- A bumper under each rotor of a 137 g toy quadcopter. It meets the floor only when the skids have bent in a hard landing, or the craft tips.
- Datum: the rotor's axis and the underside of its gear cup, which lies 16.5 mm above the ground.
- The cup's floor is 0.9 mm thick and 21 mm across, with a slot 6 mm along the tangent by 3.2 mm along the radius, corners 0.8 mm. The slot's centre is 5.8 mm outboard of the axis.
- A gear turns 2.1 mm above the floor's inner face and must not be touched.
- Standing normally, the craft needs at least 7 mm of air under this part.
- Load: up to the whole weight, 1.34 N, on one foot, plus knocks.
- It must not pull out when it catches on carpet.
- 200,000 a year.

Rubber suits both jobs, softening the knock and squeezing through a slot, so the foot is one piece of NBR pressed in a mould that parts along its middle.

A tenon fills the 6 x 3.2 mm slot. Above the floor it spreads by 0.8 mm all round into a barbed head, tapered so that it can be pushed in from below. The head is 1.3 mm high and stays 0.8 mm under the gear. Glue on the flat top backs up the barb.

The body starts as an oval 11.4 x 8 mm against the cup, which gives the glue some area. It shrinks to a tip 1.4 mm across, 7.5 mm lower, so 9 mm of air remains under it. On the way down it leans 9.6 mm outboard. That puts the contact farther from the craft's middle, where it resists tipping better.

The part in CadQuery (millimetres):

```python
"""Foot. The z axis is the rotor's and +x points outboard; z = 0 is the ground, 16.5 mm below the cup's underside."""

import cadquery as cq

CUP_BOTTOM = 16.5
CUP_FLOOR = 17.4
FOOT_ROWS = [(CUP_BOTTOM, 5.8, 4, 5.7), (14.2, 8.2, 3.7, 5.2), (12, 11.2, 2.9, 3.8), (10.3, 13.9, 1.7, 2), (9, 15.4, 0.7, 0.7)]
TENON_AT, TENON, TENON_BARB, TENON_HEAD = 5.8, (6, 3.2), 0.8, 1.3


def tenon_outline(more):
    length, width = TENON[0] + 2 * more, TENON[1] + 2 * more
    return cq.Sketch().rect(width, length).vertices().fillet(0.8 + more)


rows = [
    cq.Wire.makeEllipse(half_width, half_length, cq.Vector(r, 0, z), cq.Vector(0, 0, 1), cq.Vector(0, 1, 0))
    for z, r, half_length, half_width in FOOT_ROWS
]
foot = cq.Workplane(obj=cq.Solid.makeLoft(rows))

# a barbed tenon buttons it into the cup's floor, to which its flat top is glued
tenon = (
    cq.Workplane("XY", origin=(TENON_AT, 0, CUP_BOTTOM))
    .placeSketch(tenon_outline(0))
    .extrude(CUP_FLOOR - CUP_BOTTOM)
)
barb = (
    cq.Workplane("XY", origin=(TENON_AT, 0, CUP_FLOOR))
    .placeSketch(tenon_outline(TENON_BARB))
    .extrude(TENON_HEAD, taper=40)
)

result = foot.union(tenon).union(barb)
```
